Design a motor shaft with a pinion at the front. Measure everything backward from the pinion's front end.

- 0 to 10: a helical wheel, 44 teeth, normal module 0.7, 20 degrees left hand, profile shift -0.4, on an axis 20.49 mm away. The ratio is 4.
- 10.5 to 18.5: a plate with an 11 mm hole, which the pinion must pass at assembly.
- 22 to 27: a lip seal for 12 mm, also passed by the pinion.
- 27.5 to 36.5: a bearing of 15 mm bore.
- 38 to 78.5: the rotor core, 17 mm bore, pressed on from behind.
- 79 to 84: a sensing magnet, 14 mm bore, glued.
- 84.5 to 93.5: a bearing of 10 mm bore.

Torque reaches 0.5 N m, speed 3,000 rpm. The gears run in grease.

A ratio of 4 makes the pinion 11 teeth, right hand. Its profile shift of +0.4 strengthens the small teeth and matches the wheel's. The tips are 10.2 mm across, so they pass both the 11 mm hole and the seal. I cut the pinion on the shaft itself, since a root of 7 mm leaves little room for a bore. That calls for 16MnCr5 with a case-hardened front end.

The hob needs space to run out before the 12 mm seal journal. With a 40 mm hob that is √(20² - 17.5²) = 9.7 mm; a 6.5 mm neck and a 4.5 mm cone give 11. The neck is 6.8 mm, just under the tooth roots. Tooth force of 131 N bends it with 131 x 12.5 = 1.6 N m, or 53 MPa; the helix thrust adds only a few more. The cone also leads the seal's lip on.

A 19.5 mm collar parts front bearing and core. The core's seat is 17.03 mm for a press fit, the magnet's 13.92 mm for glue. Journals are ground between centres.

CAD program (CadQuery, mm):

```python
"""Rotor shaft, built about z with the pinion up: its front end, the brief's 0, lies at z = -26.5, and backward is down."""

import math
import cadquery as cq

STACK_FRONT = -62.5
SHEET = 0.5
SHEETS = 86  # of the stator round the core, 43 high in all; the core's seat ends level with its back
STACK_BACK = STACK_FRONT - SHEETS * SHEET
LEAD_IN = 0.5
B6002 = (15, 32, 9)
B6200 = (10, 30, 9)
K5 = 0.005  # journals are ground k5, seats bored H7
ROTOR_SEAL = (12, 22, 5)
ROTOR_PINION = (0.7, 11, 0.4, 20)
PRESSURE_ANGLE = 20
BACKLASH = 0.08  # of the module, off each gear's teeth
PRESS = 0.03  # interference of the core's seat
FIRST_BACK = -36.5
FIRST_WIDTH = 10
FIRST_FRONT = FIRST_BACK + FIRST_WIDTH
ROTOR_PINION_WIDTH = 11
TOOTH_CHAMFER = 0.4


def pitch_d(gear):
    module, teeth, _, helix = gear
    return module * teeth / math.cos(math.radians(helix))


def tip_d(gear):
    return pitch_d(gear) + 2 * gear[0] * (1 + gear[2])


def polar(radius, angle):
    return radius * math.cos(math.radians(angle)), radius * math.sin(math.radians(angle))


FRONT_SEAT = -54
REAR_BEARING = -111  # its inner face
CORE_FRONT = -64.5
CORE_BORE = 17
GLUE = 0.08
SENSE_BORE = 14
ROTOR_COLLAR_D = 19.5
NECK_D, NECK_L, NECK_CONE = 6.8, 6.5, 4.5  # a hob of 40 runs out over neck and cone; the cone also leads the seal's lip on
CENTRE_D = 2.5  # centre holes, 60 degrees


def slope(length, degrees):
    return length * math.tan(math.radians(degrees))


def half_section(points):
    """Half the section of a round piece, from (diameter, z) corners."""
    return cq.Workplane("XZ").polyline([(d / 2, z) for d, z in points]).close()


def twist(gear, length):
    """Degrees by which a helical tooth turns over that length."""
    return math.degrees(slope(length, gear[3]) / (pitch_d(gear) / 2))


def tooth_gaps(gear, start, end):
    """The involute gaps of a gear between two stations; midway a tooth points along x."""
    module, teeth, shift, helix = gear
    radius = pitch_d(gear) / 2
    pressure = math.atan(slope(1, PRESSURE_ANGLE) / math.cos(math.radians(helix)))
    base, root = radius * math.cos(pressure), radius - module * (1.25 - shift)
    involute = lambda angle: math.tan(angle) - angle
    half_tooth = (math.pi / 2 + 2 * slope(shift, PRESSURE_ANGLE) - BACKLASH) / teeth + involute(pressure)
    low, high = max(base + 0.01, root + 0.3 * module), tip_d(gear) / 2 + 0.1 * module
    radii = [low + (high - low) * (k / 5) ** 1.5 for k in range(6)]
    flank = [polar(r, 180 / teeth - math.degrees(half_tooth - involute(math.acos(base / r)))) for r in radii]
    other, spare = [(x, -y) for x, y in flank], 0.2
    length = end - start + 2 * spare
    one = (
        cq.Workplane("XY", origin=(0, 0, start - spare))
        .spline(flank)
        .lineTo(high + module, 0)
        .lineTo(*other[-1])
        .spline(other[-2::-1], includeCurrent=True)
        .threePointArc((root, 0), flank[0])
        .close()
        .twistExtrude(length, twist(gear, length))
    )
    return [
        one.rotate((0, 0, 0), (0, 0, 1), (k + 0.5) * 360 / teeth - twist(gear, length) / 2)
        for k in range(teeth)
    ]


def step_up(d, z, lead=LEAD_IN):
    """A diameter that starts at z with a chamfer."""
    return [(d - 2 * lead, z), (d, z + lead)]


def step_down(d, z, lead=LEAD_IN):
    """A diameter that ends at z with a chamfer."""
    return [(d, z - lead), (d - 2 * lead, z)]


ROTOR_END = REAR_BEARING - B6200[2]
ROTOR_NECK = FIRST_FRONT - ROTOR_PINION_WIDTH - NECK_L
ROTOR_COLLAR = (CORE_FRONT, FRONT_SEAT - B6002[2])
ROTOR_OUTLINE = [
    *step_up(B6200[0] + K5, ROTOR_END), (B6200[0] + K5, REAR_BEARING),
    *step_up(SENSE_BORE - GLUE, REAR_BEARING), (SENSE_BORE - GLUE, STACK_BACK),
    *step_up(CORE_BORE + PRESS, STACK_BACK), (CORE_BORE + PRESS, ROTOR_COLLAR[0]),
    (ROTOR_COLLAR_D, ROTOR_COLLAR[0]), (ROTOR_COLLAR_D, ROTOR_COLLAR[1]),
    (B6002[0] + K5, ROTOR_COLLAR[1]), *step_down(B6002[0] + K5, FRONT_SEAT),
    (ROTOR_SEAL[0], FRONT_SEAT), (ROTOR_SEAL[0], ROTOR_NECK - NECK_CONE),
    (NECK_D, ROTOR_NECK), (NECK_D, ROTOR_NECK + NECK_L),
    (tip_d(ROTOR_PINION), ROTOR_NECK + NECK_L), *step_down(tip_d(ROTOR_PINION), FIRST_FRONT, TOOTH_CHAMFER),
]
CENTRE_DEPTH = slope(CENTRE_D / 2, 60)


def between_centres(outline):
    rear, front = outline[0][1], outline[-1][1]
    return half_section([(0, rear + CENTRE_DEPTH), (CENTRE_D, rear), *outline, (CENTRE_D, front), (0, front - CENTRE_DEPTH)])


shaft = between_centres(ROTOR_OUTLINE).revolve(360, (0, 0), (0, 1))
for gap in tooth_gaps(ROTOR_PINION, FIRST_FRONT - ROTOR_PINION_WIDTH, FIRST_FRONT):
    shaft = shaft.cut(gap)

result = shaft
```
